- Holds the adjuster of a reel brake and keeps the brake's pressure plate from turning.
- Datum: the rear face of a 6 mm aluminium reel plate, and the reel's axis. The bridge sits behind the plate.
- Pressure plate: in front of the reel plate, its rear face 7 mm forward of the datum. It has two 6.6 mm holes, 22.4 mm each side of the axis, and must stay free to slide.
- Spring: 7.6 mm outside, acting 17 mm below the axis through a hole in the reel plate. Its length is set between 15 and 11.25 mm by an M8 x 1.25 screw with a 40 mm knob, in three turns. It gives up to 14 N.
- Brake torque up to 0.15 N m.
- A countersunk screw's head lies flush in the reel plate on the axis.
- Free behind the plate: 45 mm to one side of the axis, 88 mm to the other, 55 mm up, 60 mm down.
- 80 a year.

The spring at its slackest reaches 15 - 7 = 8 mm behind the plate, and the screw's thread has to start beyond that. So the bridge is a block, not a sheet: 64 x 36 mm and 18 mm deep, milled from 6061 aluminium.

An 8.5 mm bore, 9 mm deep, houses the spring's end. The other 9 mm is M8 thread, about seven turns. The rear face also serves as the knob's stop after its three turns.

Two 5.97 mm holes, level with the axis, hold pressed 6 mm pins that reach through to the pressure plate. At 44.8 mm apart they see only 3 to 4 N each from the brake. Two M3 screws fix the block, 27.5 mm out and 8 mm below the axis, with their heads sunk 3.2 mm. They lie beyond the knob's rim, so a key reaches them. A recess 15 mm across and 1 mm deep keeps the block off the countersunk screw's head.

The part in build123d (millimetres):

```python
"""Brake bridge."""

from build123d import *

UP = (0, 0, 1)
FRONT = (0, 1, 0)
REAR = (0, -1, 0)
RIGHT = (1, 0, 0)
LEFT = (-1, 0, 0)
BELOW = (Align.CENTER, Align.CENTER, Align.MAX)
CUT = Mode.SUBTRACT


def grid(us, vs):
    return [(u, v) for u in us for v in vs]


def pair(half, middle=0):
    return middle - half, middle + half


CLEAR = {2.5: 2.9, 3: 3.4, 3.5: 3.9, 4: 4.5, 5: 5.5, 6: 6.6}
DOWEL_PRESS = 0.03
PIN_SEAT = {d: d - DOWEL_PRESS for d in (4, 6, 8)}
BRIDGE, BRIDGE_Z, BRIDGE_PINS, BRIDGE_HOLES, BRAKE_Z = (64, 18, 36), -8.5, grid(pair(22.4), [0]), grid(pair(27.5), [-8]), -17


def at(point, way=UP, x=None):
    """A place whose z points along way."""
    return Plane(point, x_dir=x or (FRONT if way in (LEFT, RIGHT) else RIGHT), z_dir=way).location


def on_y(y, points, about=(0, 0)):
    return [(x + about[0], y, z + about[1]) for x, z in points]


def block(xs, ys, zs, mode=Mode.ADD):
    with Locations((min(xs), min(ys), min(zs))):
        Box(abs(xs[1] - xs[0]), abs(ys[1] - ys[0]), abs(zs[1] - zs[0]), align=Align.MIN, mode=mode)


def drill(points, way, d, depth, sink=0):
    """Holes into a face that looks along way."""
    with Locations(*[at(p, way) for p in points]):
        Cylinder(d / 2, depth, align=BELOW, mode=CUT)
        if sink:
            Cone(d / 2, sink / 2, (sink - d) / 2, align=BELOW, mode=CUT)


with BuildPart() as bridge:
    block(pair(BRIDGE[0] / 2), (-BRIDGE[1], 0), pair(BRIDGE[2] / 2, BRIDGE_Z))
    drill(on_y(0, BRIDGE_PINS), FRONT, PIN_SEAT[6], BRIDGE[1])
    drill(on_y(0, BRIDGE_HOLES), FRONT, CLEAR[3], BRIDGE[1])
    drill(on_y(-BRIDGE[1], BRIDGE_HOLES), REAR, 6, 3.2)
    drill([(0, 0, BRAKE_Z)], FRONT, 8, BRIDGE[1])
    drill([(0, 0, BRAKE_Z)], FRONT, 8.5, 9)
    drill([(0, 0, 0)], FRONT, 15, 1)  # clears the spindle screw's head

result = bridge.part
```
